The lower handle of a ratchet cable cutter is a lever: the hand lifts its long end and a pawl on its short end drives a toothed blade. Origin at its pivot pin; x toward the grip, y toward the upper handle.

- Pin 6.94 mm. The handle swings 29° between two plates 7.2 mm apart.
- Pawl on a 4.92 mm pin at (-13, -3), with a tongue 2.8 mm thick. It pushes back with up to 4.4 kN.
- The toothed rim passes 18.7 mm from the pivot; stay clear of it.
- A 3 mm coil spring, 22 mm long, lies along x from (-14, -11) and presses the pawl.
- A 3 mm grooved pin for the return spring enters the lower edge at x = 24.5. A latch rivet with a 2.9 mm shank passes at (17.6, -11.9).
- The upper handle's stop meets it at y = 7, x = 19 to 26.
- The upper handle's nose, above the fork, comes within 9.8 mm of the pivot. The fork meets it when the handle is fully open.
- An insulating grip is moulded on from x = 29.5, centred on y = -9.9.
- Hand load 350 N at x = 100. Yearly: 20,000.

A flat lever with holes across it comes from strip. It is 42CrMo4, blanked, drilled, milled, hardened to 45 HRC and ground to 7 mm, which leaves 0.2 mm of side play between the plates.

The short end is a fork. A 3 mm slot takes the pawl's tongue and leaves two 2 mm cheeks, so the pawl's pin is held on both sides. It bears there at 4,400 / (4 × 4.92) = 224 MPa. The eye round that pin has a 4.7 mm radius and ends 18.0 mm from the pivot, 0.7 mm short of the toothed rim. That makes the fork the tightest place in the part.

Round the pivot a hub of 9 mm radius leaves 5.5 mm of steel outside the 7 mm hole, and 5.0 mm where the fork's slot cuts into it. The pawl's spring lies in a blind 3.3 mm hole along the lever. A lug ends the squeeze. Under the grip the steel tapers, and a 4 mm cross hole lets the plastic lock on.

The model, in FreeCAD:

```python
"""Moving handle."""

import FreeCAD as App
import Part
from FreeCAD import Vector
from math import cos, radians, sin, tan

STRIP_T = 7
HANDLE_AT = (76, 7)  # far enough from the teeth for a stroke of two
PIN_HOLE = 7
AXIS_Y, MOUTH_X, GRIP_Y = 14.3, 105.5, 17.2  # the grips' line of symmetry, their mouths and their partings
SHANK = [(-15.5, -10, 6), (-9.2, -10, 1.5), (-10.9, -16.85, 2.75), (-3.7, -16.85, 2.75), (-5.4, -10.3, 1.5), (-1, -7.4, 3)]  # from the mouth, with the stop lug
TANG = [(3, -6, 6), (47, -5.8, 60), (74, -2.5, 80), (121, -1.5, 2.5), (121, 4.9, 2.5), (72, 5.9, 80), (42, 3.2, 60), (20, 4.5, 40), (0, 4.8, 0)]
KEY_AT, KEY_D = (14, -0.8), 4  # the sleeve is moulded through this hole
SUPPORTS = [(58, 0.1), (104, 1.7)]
SUPPORT_D = 2.5
TANG_HOLES = [(KEY_D, [KEY_AT]), (SUPPORT_D, SUPPORTS)]
MOVING_HEAD = [(8.4, 3.7, 6), (0, 16, 9), (-9.3, 2.4, 3.2), (-17.7, 1.5, 4.7), (-17.7, -7.7, 4.7), (-5, -7.7, 2.1), (-3.8, -14.6, 1.5), (5, -14, 20), (14.5, -15.7, 8),
               (27.5, -15.7, 3)]  # a hub round the handle's pin, and an eye round the feed pin
FORK, FORK_W = [(-6.4, -17), (-9.7, 9)], 3  # the floor of the slot
FEED_PIN = (-13, -3)
FEED_HOLE = 5
SPRING_HOLE = 3.3
FEED_SEAT = (-14, -11)
FEED_SPRING_L = 22
LATCH_ON = (17.6, -11.9)
RIVET_HOLE = 3
STUD_ON = (24.5, -15.7)
STUD_D = 3
STUD_L = 10
STUD_NECK = 3.8  # the coiler's hooks lie on the spring's axis, so the pin stands further out
DRILL_POINT = 118


def turned(corners, angle, to=(0, 0)):
    """Corners turned about the origin, then moved."""
    c, s = cos(radians(angle)), sin(radians(angle))
    return [(to[0] + x * c - y * s, to[1] + x * s + y * c, *r) for x, y, *r in corners]


def mirrored(corners):
    return [(x, -y, *r) for x, y, *r in corners]


MOVING_GRIP = (MOUTH_X - HANDLE_AT[0], AXIS_Y - GRIP_Y - HANDLE_AT[1])
MOVING_HANDLE = MOVING_HEAD + turned(mirrored(SHANK + TANG), 0, MOVING_GRIP)[::-1]
MOVING_HOLES = [*[(d, turned(mirrored(places), 0, MOVING_GRIP)) for d, places in TANG_HOLES], (RIVET_HOLE, [LATCH_ON]), (PIN_HOLE, [(0, 0)]), (FEED_HOLE, [FEED_PIN])]


def outline(corners):
    """A closed outline, each corner an x, a y and a radius."""
    points = [Vector(x, y, 0) for x, y, _ in corners]
    edges = []
    for i, (_, _, r) in enumerate(corners):
        corner = points[i]
        back = (points[i - 1] - corner).normalize()
        ahead = (points[(i + 1) % len(points)] - corner).normalize()
        half = back.getAngle(ahead) / 2
        start = corner + back * (r / tan(half))
        if i:
            edges.append(Part.LineSegment(end, start).toShape())
        else:
            first = start
        end = start
        if r:
            middle = corner + (back + ahead).normalize() * (r / sin(half) - r)
            end = corner + ahead * (r / tan(half))
            edges.append(Part.Arc(start, middle, end).toShape())
    edges.append(Part.LineSegment(end, first).toShape())
    return Part.Wire(edges)


def blank(corners, thickness, holes=()):
    """A piece of strip with through holes, each a diameter and its places."""
    plate = Part.Face(outline(corners)).extrude(Vector(0, 0, thickness))
    for d, places in holes:
        for x, y in places:
            plate = plate.cut(Part.makeCylinder(d / 2, thickness, Vector(x, y, 0)))
    return plate


def drilled(d, start, way, depth, z=STRIP_T / 2):
    """A blind hole, with the drill's point."""
    point = d / 2 / tan(radians(DRILL_POINT / 2))
    start, way = Vector(*start, z), Vector(*way, 0)
    bore = Part.makeCylinder(d / 2, depth, start, way)
    return bore.fuse(Part.makeCone(d / 2, 0, point, start + way * depth, way))


fork_corners = [*FORK, (-20, FORK[1][1]), (-20, FORK[0][1]), FORK[0]]
fork_outline = Part.makePolygon([Vector(x, y, (STRIP_T - FORK_W) / 2) for x, y in fork_corners])
fork = Part.Face(fork_outline).extrude(Vector(0, 0, FORK_W))

result = (
    blank(MOVING_HANDLE, STRIP_T, MOVING_HOLES)
    .cut(fork)
    .cut(drilled(SPRING_HOLE, FEED_SEAT, (1, 0), FEED_SPRING_L))
    .cut(drilled(STUD_D, STUD_ON, (0, 1), STUD_L - STUD_NECK + 1))
    .removeSplitter()
)
Part.show(result)
```
